- Protects the three motor leads on top of a quadcopter's front arm from grit, grass and propeller debris.
- The arm's top is flat and 10.5 mm wide.
- Leads: 2.3 mm across each, side by side on the arm, soldered at the far end.
- Distances from the motor axis: the spinning bell reaches 15.4 mm, the leads lie flat from 20 mm, and the body's plates begin at 79 mm, where the leads climb onto the deck.
- It must come off by hand when the arm is changed, with the leads left in place.
- Two per craft, 3,000 a year.

Because the leads stay soldered, the cover has to drop over them from above, which makes it an open channel. The section is the same all along, so I saw it from a polycarbonate profile. That needs no mould for the part, only an extrusion die for the profile, which isn't a stock one, and the plastic takes knocks without shattering.

Three leads side by side need about 7 mm. The channel is 8 mm wide and 2.8 mm high inside, with 1 mm walls. Outside it measures 10 × 3.8 mm, so it stays within the arm's width. The upper corners are bevelled by 1.8 mm.

A length of 50 mm fits between bell and plates with room at both ends for the leads to bend. Adhesive tape holds it and peels off for a repair. The walls' feet are only 1 mm wide, so the tape needs a clean arm.

The part in CadQuery (millimetres):

```python
"""Front cover, open side down, with the arm's top at z = 0. x runs toward the motor: the end at x = 0 lies 73 mm from the motor's axis, the other end 23 mm.
FRONT_COVER holds the length and that nearer distance."""

import math
import cadquery as cq

FRONT_COVER = (50, 23)
COVER_W, COVER_H, COVER_BEVEL, COVER_WALL = 10, 3.8, 1.8, 1


def whole(half):
    """A symmetric outline from the half whose first coordinates are positive."""
    return half + [(-x, y) for x, y in half[::-1]]


def cover_section():
    w, b, t = COVER_W / 2, COVER_BEVEL, COVER_WALL
    knee = t * math.tan(math.radians(22.5))
    half = [(w - b - knee, COVER_H - t), (w - t, COVER_H - b - knee), (w - t, 0), (w, 0), (w, COVER_H - b), (w - b, COVER_H)]
    return whole(half)


length = FRONT_COVER[0]

result = cq.Workplane("YZ").polyline(cover_section()).close().extrude(length)
```
